1.2 million of these sheets a year, 200 to a motor, build the 100 mm long rotor core that carries a servo motor's magnets.

Requirements, from the shaft axis:

- Shaft seat 31.92 mm diameter, with one keyway 6 mm wide whose floor lies 13.5 mm from the axis. It runs the length of the core.
- Twenty arc magnets in two rows of ten, each 50 mm long, spanning 32° and with an inner radius of 28.53 mm. They are glued on, and the core must place them in angle.
- The rear row must sit 3° round from the front row, because the ten poles and the stator's twelve teeth cog every 6°.
- 30 N m peak torque, reversing; 3,000 rpm.
- The core carries the flux between neighbouring magnets.
- The stator's bore is 66 mm.

One sheet has to serve both magnet rows, or a second punch set is needed. The ten ribs that place the magnets are therefore set 1.5° off the line of the driving tab. Turning half the sheets over puts their ribs 1.5° off the other way, and the rows end up 3° apart. That is half the cogging period, so the two rows oppose each other.

The sheet is 0.5 mm M400-50A, stamped. Its outside is 57 mm, which leaves 0.03 mm for glue under the magnets. Ribs 1.9 mm wide and 0.8 mm high fill the 2.0 mm between neighbours.

The bore is 32 mm, with a tab 5.92 mm wide that reaches 2.3 mm into the keyway. At peak torque the tab's side carries 30 / 0.0149 = 2,000 N over about 155 mm², or 13 N/mm², even without glue.

Five 5 mm holes lie symmetrically about the tab, so they still line up in the turned-over half.

The part in FreeCAD (millimetres):

```python
"""Rotor lamination."""

import math
import FreeCAD as App
import Part
from FreeCAD import Vector

LAMINATION_T = 0.5
ROTOR_D, ROTOR_SEAT_D, ROTOR_PLAY = 57, 32, 0.08
ROTOR_HOLE, ROTOR_HOLE_PCD = 5, 44
TAB_W, TAB_DEPTH = 6, 2.5
POLES = 10
MAGNET_SKEW = 3
POLE_RIB_W = 1.9
POLE_RIB_H = 0.8
POLE_RIB_CORNER = 0.25

Z = Vector(0, 0, 1)


def polar(radius, angle):
    return radius * math.cos(math.radians(angle)), radius * math.sin(math.radians(angle))


def circle_of(pcd, count, start=0):
    return [polar(pcd / 2, start + 360 * k / count) for k in range(count)]


ROTOR_HOLES = circle_of(ROTOR_HOLE_PCD, POLES // 2, -90)


def upright_edges(shape):
    return [e for e in shape.Edges if abs(e.CenterOfMass.z - LAMINATION_T / 2) < 0.01]


def rotor_bore():
    # the seam of the seat lies inside the tab
    seat = Part.makeCylinder(ROTOR_SEAT_D / 2, LAMINATION_T).rotated(Vector(), Z, 90)
    width = TAB_W - ROTOR_PLAY
    tab = Part.makeBox(width, 2 * TAB_DEPTH, LAMINATION_T,
                       Vector(-width / 2, ROTOR_SEAT_D / 2 - TAB_DEPTH + 0.2, 0))  # the tab that drives the shaft
    tab = tab.makeFillet(0.4, upright_edges(tab))
    return seat.cut(tab)


# the seam of the disc lies inside the first rib
first_rib = 90 + MAGNET_SKEW / 2
disc = Part.makeCylinder(ROTOR_D / 2, LAMINATION_T).rotated(Vector(), Z, first_rib)
rib = Part.makeBox(2 * POLE_RIB_H, POLE_RIB_W, LAMINATION_T,
                   Vector(ROTOR_D / 2 - POLE_RIB_H, -POLE_RIB_W / 2, 0))
ribs = [rib.rotated(Vector(), Z, first_rib + 360 * k / POLES) for k in range(POLES)]

lamination = disc.multiFuse(ribs).removeSplitter()
lamination = lamination.makeFillet(POLE_RIB_CORNER, upright_edges(lamination))
lamination = lamination.cut(rotor_bore())
for x, y in ROTOR_HOLES:
    lamination = lamination.cut(Part.makeCylinder(ROTOR_HOLE / 2, LAMINATION_T, Vector(x, y, 0)))

result = lamination
Part.show(result)
```
